The wiring room in a robot's foot opens downward and has to be closed before the foot is bolted to a pedestal.

- The opening has a recess 134.6 mm across and 3.2 mm deep, measured from the foot's underside.
- Four M3 threads, 5 mm usable, lie in the recess floor on a 123 mm circle, 90° apart.
- Inside them an O-ring, 114 mm bore and 1.5 mm cord, lies in a step 1.15 mm below the recess floor. The part must squeeze it.
- Nothing may stand below the foot's underside.
- No load but the seal's; splash and dust outside, IP54.
- Fitters take it off for service.
- 400 a year.

A flat disc does the job, so I laser cut it from 5052-H32 sheet, which needs no tool at 400 a year, and anodise it black.

It is 3 mm thick and lies 0.2 mm inside the foot's underside, so the foot alone touches the pedestal. At 134 mm across it has 0.3 mm of play all round.

The screws must not stand proud either. Four countersinks, 6.7 mm across, take M3 x 8 heads. They are about 1.7 mm deep and leave 1.3 mm of straight hole under the cone. The screws then use the 5 mm of thread.

Seated on the recess floor, the flat disc presses the 1.5 mm cord to 1.15 mm, a squeeze of 23%. It needs no groove of its own.

The model, in CadQuery:

```python
"""Foot cover, drawn upside down: z = 0 lies on the recess floor, and the countersunk face at z = 3 looks down at the pedestal."""

import math
import cadquery as cq

METRIC = {
    2: dict(pitch=0.4, clear=2.2, head=3.8, key=1.5, counterbore=4.2),
    2.5: dict(pitch=0.45, clear=2.8, head=4.5, key=2, counterbore=5),
    3: dict(pitch=0.5, clear=3.4, head=5.5, key=2.5, counterbore=6),
    4: dict(pitch=0.7, clear=4.5, head=7, key=3, counterbore=7.5),
    5: dict(pitch=0.8, clear=5.5, head=8.5, key=4, counterbore=9),
    6: dict(pitch=1, clear=6.6, head=10, key=5, counterbore=10.5),
}
COVER_D = 134
COVER_T = 3
COVER_PCD = 123
COVER_SCREW = (3, 8)


def polar(r, angle):
    return r * math.cos(math.radians(angle)), r * math.sin(math.radians(angle))


def around(n, start=0):
    return [start + 360 * k / n for k in range(n)]


def cover_spots():
    return [polar(COVER_PCD / 2, a) for a in around(4, 45)]


cover = (
    cq.Workplane("XY")
    .circle(COVER_D / 2)
    .extrude(COVER_T)
    .faces(">Z")
    .workplane(origin=(0, 0, COVER_T))
    .pushPoints(cover_spots())
    .cskHole(METRIC[COVER_SCREW[0]]["clear"], 2 * 1.12 * COVER_SCREW[0], 90)
)

result = cover
```
